The front caster of a 3.9 kg robot vacuum swivels endlessly under a plastic chassis. I need the part that joins its fork to the chassis and is the swivel's axis.

Take the chassis roof over the caster as datum. A boss rises 12.8 above it, with a 4.2 mm bore right through, open at the top. The fork's hub lies against the roof from below. It has a 3.55 mm bore, 8.2 deep, and is acetal.

The fork has to turn freely but must not fall out when the robot is lifted. The part goes in from above, after the fork is in place. At a threshold the roller's axle, 19.2 below the roof, can take 20 N from the front. Wet floors are normal. We build 300,000 robots a year, with one caster each.

A round pin with a head, wanted in hundreds of thousands, is a cold-heading job: wire is upset and reduced with no chips. Low-carbon heading steel suits it, and 5 µm of zinc protects it from mop water.

The 7 mm head rests over the boss and keeps the caster from dropping out. Below it a 4 mm shank turns in the 4.2 bore. The tip is reduced to 3.6 and knurled, and is pressed about 7.6 deep into the fork, so stem and fork turn together.

The step between the two diameters ends 13 below the head, and the boss is 12.8 high. That alone does not secure the play: the step is a slim taper that starts at the tip's own 3.6, and a hard press can wedge it 0.2 into the acetal until the head clamps the boss. So back the fork from below, press the stem down onto a slotted 0.3 shim under its head, and pull the shim out. That leaves 0.3 of play, with the taper 0.1 clear of the fork.

The weakest section is the 3.6 mm tip at the fork's top. There 20 N × 19.2 = 384 N·mm, over 4.6 mm³, gives 84 MPa, which is modest for this steel.

CAD program (CadQuery, mm):

```python
"""Caster stem. z = 0 is the underside of its head."""

import cadquery as cq

CASTER_ROOF = 29.2
CASTER_BOSS = 42

STEM_STEPS = (CASTER_ROOF - CASTER_BOSS, 21.3 - CASTER_BOSS)  # end of the 4 mm shank, tip
STEM_PROFILE = [(0, 1.4), (3.2, 1.4), (3.5, 1.1), (3.5, 0), (2, 0), (2, STEM_STEPS[0] + 0.2), (1.8, STEM_STEPS[0] - 0.2),
                (1.8, STEM_STEPS[1] + 0.3), (1.5, STEM_STEPS[1]), (0, STEM_STEPS[1])]

# A profile of (radius, z), revolved about z; its seam lies toward -x.
stem = (
    cq.Workplane("XZ")
    .polyline(STEM_PROFILE)
    .close()
    .revolve(360, (0, 0, 0), (0, 1, 0))
    .rotate((0, 0, 0), (0, 0, 1), 187)
)

result = stem
```
